Design the front cover for a floppy drive in a sheet-steel cradle on an indoor robot. It should push on without tools. Only one is needed.

Measure from the middle of the cradle's front edge, at the underside of its floor. The cradle is a channel of 1 mm sheet, 146 mm wide outside and 40 mm high, open at the front and top. It stands on a deck, so nothing may reach below its floor.

Catch windows:
- one in each side wall, 5 mm long and 4 mm high, centred 7 mm behind the edge and 35.5 mm up;
- one in each floor corner, from 62 mm off centre out to the wall, 4.5 to 12.5 mm behind the edge.

The drive's face is 101.6 x 25.4 mm, centred, with its lower edge 6 mm up. It ends 6 mm ahead of the cradle's edge and should lie flush. Apart from handling there is no load.

Snaps at four corners would need a costly mould with moving cores, which one piece can't justify. Printed in PA12 powder, the barbs need no tool, and the nylon bends without breaking.

The plate is 148 x 42 mm, which covers the cradle's edges, and 6 mm thick, so it ends flush with the drive. Its opening leaves 0.6 mm all round the drive's face.

Four tabs, 1 mm thick and 12 mm long, run inside the side walls and guide the cover on. The upper two have barbs for the wall windows. Two more tabs along the floor catch in the corner windows.

Each barb reaches 0.7 mm into its window and stays 0.3 mm short of the sheet's outer face, so none touches the deck. To enter, a tab bends 0.7 mm at 4.9 mm from its root. The strain is 1.5 x 1 x 0.7 / 4.9² = 4.4%, which PA12 takes for the few times the cover goes on, as long as the tabs lie along the printed layers. Across them it can break at about 4%, so the cover is printed standing on its edge, not lying on its face. The barbs have 0.4 mm of play behind the windows' edges.

CAD program (CadQuery, mm):

```python
"""Bezel. The origin is at the cradle's rear edge, 162 mm behind the brief's datum; y points out through the open front, z up."""

import cadquery as cq

SIDES = (-1, 1)  # left, right, looking out through the front
DECK_Z = 230
CRADLE_W = 146
CRADLE_L = 162
CRADLE_H = 40
CRADLE_T = 1
CATCH_Y, CATCH_Z, CATCH = 155, 35.5, (5, 4)
DISK = (101.6, 144, 25.4)
DISK_SPACER = 5
DISK_Z = DECK_Z + CRADLE_T + DISK_SPACER
BEZEL, BEZEL_TAB, BARB, BARB_PLAY, BEZEL_PLAY = (148, 6, 42), (1, 12, 9), 0.7, 0.4, 0.6  # tabs and barbs
FLOOR_TAB_X, FLOOR_TAB_W = 66, 6
BOTTOM = (True, True, False)

depth, (tab_t, tab_l, tab_h) = BEZEL[1], BEZEL_TAB
wall, floor, edge = CRADLE_W / 2 - CRADLE_T - 0.1, CRADLE_T + 0.1, CATCH_Y + CATCH[0] / 2 - BARB_PLAY

window = cq.Workplane("XY", origin=(0, CRADLE_L, DISK_Z - DECK_Z + DISK[2] / 2)).box(
    DISK[0] + 2 * BEZEL_PLAY, 2 * depth, DISK[2] + 2 * BEZEL_PLAY
)
part = (
    cq.Workplane("XY", origin=(0, CRADLE_L + depth / 2, 0))
    .box(*BEZEL, centered=BOTTOM)
    .edges("|Y")
    .fillet(1.5)
    .cut(window)
)

for s in SIDES:
    for z in (CRADLE_T + 1.2, CRADLE_H - tab_h):
        tab = cq.Workplane("XY", origin=(s * (wall - tab_t / 2), CRADLE_L - tab_l / 2, z)).box(*BEZEL_TAB, centered=BOTTOM)
        part = part.union(tab)
    barb = (
        cq.Workplane("XY", origin=(0, 0, CATCH_Z))
        .polyline([
            (s * wall, edge),
            (s * (wall + 0.1 + BARB), edge),
            (s * (wall + 0.1 + BARB), edge - 1),
            (s * wall, edge - CATCH[0] + 1),
        ])
        .close()
        .extrude(CATCH[1] / 2 - BEZEL_PLAY, both=True)
    )
    # barbed tab on the cradle's floor
    floor_tab = (
        cq.Workplane("YZ", origin=(s * FLOOR_TAB_X, 0, 0))
        .polyline([
            (CRADLE_L, floor + tab_t),
            (CRADLE_L - tab_l, floor + tab_t),
            (CRADLE_L - tab_l, floor),
            (edge - CATCH[0] + 1, floor),
            (edge - 1, CRADLE_T - BARB),
            (edge, CRADLE_T - BARB),
            (edge, floor),
            (CRADLE_L, floor),
        ])
        .close()
        .extrude(FLOOR_TAB_W / 2, both=True)
    )
    part = part.union(barb).union(floor_tab)

result = part
```
